- 3,600 a year, six to a cryopump array, 60 degrees apart round its axis.
- Each holds one layer of 3 mm charcoal pellets on a face open outwards, at least 70 cm², and leads 0.33 W up to the top disc with under 0.5 K of drop.
- It stands between two copper plates, each 0.8 mm thick, with 106.4 mm between them. Each plate has two 2.4 mm holes for it, 50.9 mm out from the axis along the panel's direction and 25.4 mm to either side.
- Keep 28 mm clear round the axis for the cold finger.
- The top disc has a central dish. Its outside measures 34.2 mm in radius at the disc's underside and 29.5 mm at 4 mm below.
- Leave 3 mm or more to the next panel.
- Pull: 4 N. High vacuum, 10 K to 66 °C, no trapped gas.

A V with 28 mm legs at 90 degrees gives about 80 cm² of face and leaves 3.3 mm to its neighbour. A sharp corner would come within 25 mm of the axis, so the fold has a 13 mm inside radius and stops at 30.7 mm. Its upper edge is cut back 4 mm to clear the dish.

Oxygen-free copper, 0.8 mm thick, drops about 0.28 K over the height and 0.08 K in the upper feet. Those feet, 15 x 6.5 mm, are bent into the open side, where an iron can reach them, and sit 0.1 mm back from the edge to leave room for solder.

The edges bear on the plates and set the height. A 2 mm peg at each end of each leg passes through its hole and is staked. As cut, it has 1.4 mm of tail with a chamfered lead-in. The head is 3 mm long but only 1.4 mm wide, so the hole stays vented.

The blank is laser-cut, the fold rolled and the feet bent, with reliefs beside them against tearing.

The model, in build123d:

```python
"""V panel, staked. The origin is the centre of the fold, at mid-height and 44.5 mm out from the array's axis; X points outwards and Z up."""

from build123d import *

SHEET = 0.8
HEIGHT = 108
PANEL_H = HEIGHT - 2 * SHEET
FOLD_ANGLE = 90
FOLD_R = 13
LEG = 28
FOOT_AT = 5
FOOT_L = 15
FOOT_W = 6.5
FOOT_R = 0.8
SOLDER_GAP = 0.1  # under each foot, when the panel's edge bears on the plate
RELIEF_W = 0.8
RELIEF_H = 2.2
DISH_ROOM = 4  # between the upper feet the edge is cut back to clear the dish
PEG_AT = 22.5
PEG_W = 2
PEG_TAIL = 1.4  # stands beyond the plate until it is staked into a head
PEG_LEAD = 0.5
HEAD_L = 3
HEAD_W = 1.4
HEAD_H = 0.6
HEAD_R = 0.4
LOW = (Align.CENTER, Align.MIN)
LEG_FACE = Plane.YZ.rotated((0, 0, -FOLD_ANGLE / 2)).offset(-FOLD_R)
PEG = LEG_FACE.from_local_coords((PEG_AT, 0, -SHEET / 2))


def half_vee(radius, thickness, leg, height):
    """Half of the fold and one leg, with their pocket face at that radius."""
    face = LEG_FACE.offset(FOLD_R - radius)
    with BuildPart(mode=Mode.PRIVATE) as half:
        with BuildSketch(face):
            Rectangle(leg, height, align=(Align.MIN, Align.CENTER))
        extrude(amount=-thickness)
        revolve(half.faces().sort_by(Axis(face.origin, face.x_dir))[0], Axis.Z, FOLD_ANGLE / 2)
    return half.part


staked = True

top, bend = PANEL_H / 2, FOOT_R + SHEET
sole = SOLDER_GAP - top
half = half_vee(FOLD_R, SHEET, LEG, PANEL_H)
across_leg = Plane(LEG_FACE.origin, x_dir=-LEG_FACE.z_dir, z_dir=LEG_FACE.x_dir)
with BuildPart() as panel:
    add(half)
    # Room for the bend of each foot, and a relief on both sides of it
    with BuildSketch(LEG_FACE):
        with Locations((FOOT_AT + FOOT_L / 2, -top), (FOOT_AT + FOOT_L / 2, top)):
            Rectangle(FOOT_L, 2 * (bend + SOLDER_GAP))
            with GridLocations(FOOT_L + RELIEF_W, 0, 2, 1):
                SlotOverall(2 * RELIEF_H, RELIEF_W, rotation=90)
    extrude(amount=-SHEET, mode=Mode.SUBTRACT)
    # Room for the dish
    with BuildSketch(LEG_FACE):
        with Locations((FOOT_AT, top)):
            RectangleRounded(FOOT_AT + FOLD_R, 2 * DISH_ROOM, RELIEF_W / 2, align=(Align.MAX, Align.CENTER))
    extrude(amount=FOLD_R, both=True, mode=Mode.SUBTRACT)
    # Lower foot, bent into the pocket
    with BuildSketch(across_leg.offset(FOOT_AT)) as section:
        with Locations((SHEET, sole)):
            Rectangle(FOOT_W, 2 * bend, align=(Align.MAX, Align.MIN))
        with Locations((0, sole + SHEET)):
            Rectangle(FOOT_W, 2 * bend, align=(Align.MAX, Align.MIN), mode=Mode.SUBTRACT)
        fillet(section.vertices().sort_by_distance((SHEET, sole))[0], bend)
        fillet(section.vertices().sort_by_distance((0, sole + SHEET))[0], FOOT_R)
        with Locations((0, sole + bend)):
            Rectangle(FOOT_W, 2 * bend, align=LOW, mode=Mode.SUBTRACT)
    foot = extrude(amount=FOOT_L)
    mirror(foot, Plane.XY)  # the upper foot leads the heat into the top disc
    # Pegs through both plates; as cut, each has a tail with a lead-in
    with BuildSketch(LEG_FACE) as pegs:
        with Locations((PEG_AT, 0)):
            Rectangle(PEG_W, HEIGHT if staked else HEIGHT + 2 * PEG_TAIL)
        if not staked:
            chamfer(pegs.vertices(), PEG_LEAD)
    extrude(amount=-SHEET)
    if staked:
        with BuildSketch(Plane((PEG.X, PEG.Y, HEIGHT / 2), x_dir=LEG_FACE.x_dir)):
            SlotOverall(HEAD_L, HEAD_W)
        head = extrude(amount=HEAD_H)
        mirror(head, Plane.XY)  # under the bottom plate
        levels = panel.edges().group_by(Axis.Z)
        fillet(levels[0] + levels[-1], HEAD_R)
    mirror(about=Plane.XZ)

result = panel.part
```
